A screw terminal for a plastic terminal block, 160,000 a year. Datum: the screw's centre on the bay's floor, x outward.

The floor is 2 mm thick with a 6.2 mm hole under the screw. It ends in a round nose of 1.6 mm radius, centred at x = 10, with free space beneath; nothing may pass x = 14. The back wall's face is at x = -6.7, with an opening at its foot 6.5 mm wide, 1.55 mm high and 1.8 mm deep. The bay is 11.7 mm wide, and the floor can be moulded round the terminal's outline.

A No. 8-32 screw with a 10 mm square washer clamps 18 to 12 AWG wires at 1.2 N m. The wire may pull 60 N, and the terminal must not lift or turn. A stranded 20 AWG lead is soldered on below the floor. Current is 2.1 A.

Brass C260 bends and solders well and can be tapped, and tin keeps the contact clean. At this volume a progressive die makes it from 1.5 mm strip.

The pad is 11.2 x 10.4 mm, so it backs the whole washer and its square shape cannot turn in a moulded pocket. The screw pulls with about 1.2 / (0.2 x 0.00417) = 1.4 kN. Strip alone gives under two threads, so a collar 0.7 mm deep is extruded downward into the floor's hole, for 2.2 mm of thread. The mean shear there is 1,440 / (π x 4.17 x 2.2) = 50 MPa.

A 5 mm tongue reaches 1.5 mm into the back wall's opening. At the other end the strip leaves the die bent 90° and is clinched to 135° round the nose, so both ends are held down. The 7 mm tail has a 1.8 mm eye for the lead.

The part in build123d (millimetres):

```python
"""Terminal."""

from build123d import *

NOSE_X = 34
SCREW_X = 24
TERMINAL_T, TERMINAL_R = 1.5, 1.6
PAD_L, PAD_W, COLLAR_H, TONGUE_X = 11.2, 10.4, 0.7, 8.2
TAIL_L, TAIL_W, EYE_AT, EYE_D = 7, 5, 4.5, 1.8
TAIL_FOLD = 135
NOSE = Pos(NOSE_X - SCREW_X, 0, -TERMINAL_R)
THREAD_D = 4.17
OUTWARD = (Align.MIN, Align.CENTER)


def span(x0, x1, width, ys=(0,)):
    """Rectangles from x0 to x1, one centred on each of ys."""
    with BuildSketch() as plan:
        with Locations([((x0 + x1) / 2, y) for y in ys]):
            Rectangle(x1 - x0, width)
    return plan.sketch


def terminal_plan():
    """The flat part of a terminal: tongue, clamping pad, and the strip out to the floor's nose."""
    with BuildSketch() as plan:
        Rectangle(PAD_L, PAD_W)
        add(span(-TONGUE_X, NOSE_X - SCREW_X, TAIL_W))
        fillet(plan.vertices().filter_by_position(Axis.X, -PAD_L / 2, PAD_L / 2), TERMINAL_T / 2)
    return plan.sketch


fold = TAIL_FOLD

with BuildPart() as terminal:
    extrude(terminal_plan(), amount=TERMINAL_T)
    # The tail, with an eye for its lead
    revolve(terminal.faces().sort_by(Axis.X)[-1], Axis(NOSE.position, (0, 1, 0)), fold)
    with BuildSketch(Plane(NOSE * Rot(Y=fold)).offset(TERMINAL_R)):
        Rectangle(TAIL_L, TAIL_W, align=OUTWARD)
        with Locations((EYE_AT, 0)):
            Circle(EYE_D / 2, mode=Mode.SUBTRACT)
    extrude(amount=TERMINAL_T)
    # Extruded collar, tapped No. 8-32
    with BuildSketch():
        Circle((THREAD_D + TERMINAL_T) / 2)
    extrude(amount=-COLLAR_H)
    Hole(THREAD_D / 2)

result = terminal.part
```
